This tube guides an actuator's rod and houses its end switches. Zero is its foot; its top is at 125.5 mm.

- The foot stands 14 mm deep in a 32.9 mm socket, which has a 12.9 mm wide pocket to one side, open at its far end 28 mm from the axis. Two M3 screw tips enter 90 degrees anticlockwise from the pocket, seen from above, at 3.5 and 10 mm, 1.7 mm deep.
- Inside slides a nut with a 26.8 mm round land and three evenly spaced lugs, 5 mm wide, to radius 15 mm. One lug points to the pocket's side and presses the switches.
- The switches, 6.4 mm wide, sit on a board 9.6 × 1.6 mm, whose back is 27.5 mm from the axis.
- A rod guide, 27.54 mm across and 10 mm long, is pressed in flush at the top.
- An M3 screw crosses outside the switches at 47 mm, 32.6 mm from the axis.

The nut's torque is 2.8 N m, and the guide sees 530 N sideways. Two a year.

The section is the same all the way up, which suits an extruded profile. Two lengths a year don't pay for a die, so I use a profile maker's existing actuator section in 6063-T6, and machine only what has to fit.

The round part is 33 mm outside. It is bored to 27 mm, 0.2 mm over the nut's land, because an extruded bore is too loose a guide. Three grooves, 5.4 mm wide, take the lugs and the torque. A 13 mm channel on one side holds the switches, with small rails before and behind the board.

The lowest 15 mm are milled by 0.1 mm a side to enter the socket, in the same holding as the bore, so both share an axis. But the profile is held only to 0.3 mm either way across, and one at 32.7 mm would leave the 32.8 mm foot short of metal by 0.05 mm a side, and loose in its socket. So I order the bar with least sizes of 32.9 mm over the round part and 12.9 mm across the channel, which leaves 0.05 mm a side to mill. It is measured before it is cut, and a smaller one goes back. Two 3.4 mm holes take the screw tips. The top is bored to 27.5 mm for the guide, a 0.04 mm press. A notch 1 mm deep lets the crossing screw pass and keeps the tube from lifting.

The model, in build123d:

```python
"""Outer tube. Cut from the extruded profile that such actuators are made of; its die is the profile maker's. Bore and foot are machined about one axis."""

import math
from build123d import *

ON_BASE = (Align.CENTER, Align.CENTER, Align.MIN)
CLEARANCE = {3: 3.4, 4: 4.5, 5: 5.5, 6: 6.6, 8: 9.0}
LEAD_IN = 0.5
SMALL_EDGE = 0.3
TUBE_Z = 50
TUBE_SCREWS_Z = (53.5, 60)
LUG_TURNS = (-90, 30, 150)
TUBE_R, CHANNEL, CHANNEL_REACH, CHANNEL_R, CHANNEL_COVE, TUBE_TOP = 16.5, 13, 32, 2, 2.5, 175.5
TUBE_BORE_R, GROOVE_R, GROOVE, CHANNEL_BORE, CHANNEL_FROM, CHANNEL_TO = 13.5, 15.2, 5.4, 10, 14.8, 30
RAIL, RAIL_HEIGHT, RAIL_PLAY = 1.2, 1.2, 0.2
TUBE_FOOT_STOCK = 0.1  # a side, so the bar must measure at least 32.9 over the round part and 12.9 across the channel
TUBE_FOOT = 15
TUBE_LENGTH = TUBE_TOP - TUBE_Z
NECK_SCREW_Z = 97
TUBE_NOTCH = 3.175
TUBE_NOTCH_DEPTH = 1
ROD_GUIDE_SEAT_D = 27.5
ROD_GUIDE_LENGTH = 10
BOARD_T = 1.6
STRIP_Y = -27.5


def half_section(*points):
    """The outline (radius, height) of a turned piece."""
    with BuildSketch(Plane.XZ) as sketch:
        Polygon(*points, align=None)
    return sketch.sketch


def keyhole(z, radius, width, reach, corner, cove=1):
    """The tube's outline at height z: a circle with a channel toward -y."""
    with BuildSketch(Plane.XY.offset(z)) as sketch:
        Circle(radius)
        with Locations((0, -reach / 2)):
            RectangleRounded(width, reach, corner)
        fillet([v for v in sketch.vertices() if abs(math.hypot(v.X, v.Y) - radius) < 0.01 and v.Y < -1], cove)
    return sketch.sketch


def tube_outline(z, grown=0):
    return keyhole(z, TUBE_R + grown, CHANNEL + 2 * grown, CHANNEL_REACH + grown, CHANNEL_R + grown, CHANNEL_COVE - grown)


def along_x(y, z, d, x0, x1):
    """A cylinder that lies along x."""
    return Solid.make_cylinder(d / 2, x1 - x0, Plane(origin=(x0, y, z), x_dir=(0, 1, 0), z_dir=(1, 0, 0)))


def tube_section(bore_r=TUBE_BORE_R):
    with BuildSketch() as section:
        add(tube_outline(0))
        Circle(bore_r, mode=Mode.SUBTRACT)
        with BuildSketch(mode=Mode.SUBTRACT):
            for turn in LUG_TURNS:
                Rectangle(TUBE_R, GROOVE, rotation=turn, align=(Align.MIN, Align.CENTER))
            Circle(GROOVE_R, mode=Mode.INTERSECT)
        with Locations((0, -(CHANNEL_FROM + CHANNEL_TO) / 2)):
            RectangleRounded(CHANNEL_BORE, CHANNEL_TO - CHANNEL_FROM, 0.5, mode=Mode.SUBTRACT)
        with Locations((0, -GROOVE_R)):
            Rectangle(GROOVE, 2, mode=Mode.SUBTRACT)
        # rails in front of and behind the switch board
        with Locations((0, STRIP_Y + BOARD_T / 2)):
            with GridLocations(CHANNEL_BORE, BOARD_T + 2 * RAIL_PLAY + RAIL, 2, 2):
                RectangleRounded(2 * RAIL_HEIGHT, RAIL, 0.4)
    return section.sketch


bore, seat, floor, c = TUBE_BORE_R, ROD_GUIDE_SEAT_D / 2, TUBE_LENGTH - ROD_GUIDE_LENGTH, SMALL_EDGE
with BuildPart() as tube:
    extrude(tube_section(), amount=TUBE_LENGTH)
    with BuildSketch():
        Circle(2 * CHANNEL_REACH)
        add(tube_outline(0, -TUBE_FOOT_STOCK), mode=Mode.SUBTRACT)
    extrude(amount=TUBE_FOOT, mode=Mode.SUBTRACT)
    chamfer(tube.faces().sort_by(Axis.Z)[0].outer_wire().edges(), LEAD_IN)
    Cone(bore + LEAD_IN, 0, bore + LEAD_IN, align=ON_BASE, mode=Mode.SUBTRACT)
    revolve(half_section((0, floor), (seat, floor), (seat, TUBE_LENGTH - c), (seat + c, TUBE_LENGTH), (0, TUBE_LENGTH)), Axis.Z, mode=Mode.SUBTRACT)
    for z in TUBE_SCREWS_Z:  # for the tips of the tube screws
        add(along_x(0, z - TUBE_Z, CLEARANCE[3], 0, TUBE_R + 1), mode=Mode.SUBTRACT)
    with Locations((0, -CHANNEL_REACH, NECK_SCREW_Z - TUBE_Z)):  # the crossing screw lies in this notch
        Box(2 * CHANNEL, 2 * TUBE_NOTCH_DEPTH, TUBE_NOTCH, mode=Mode.SUBTRACT)

result = tube.part
```
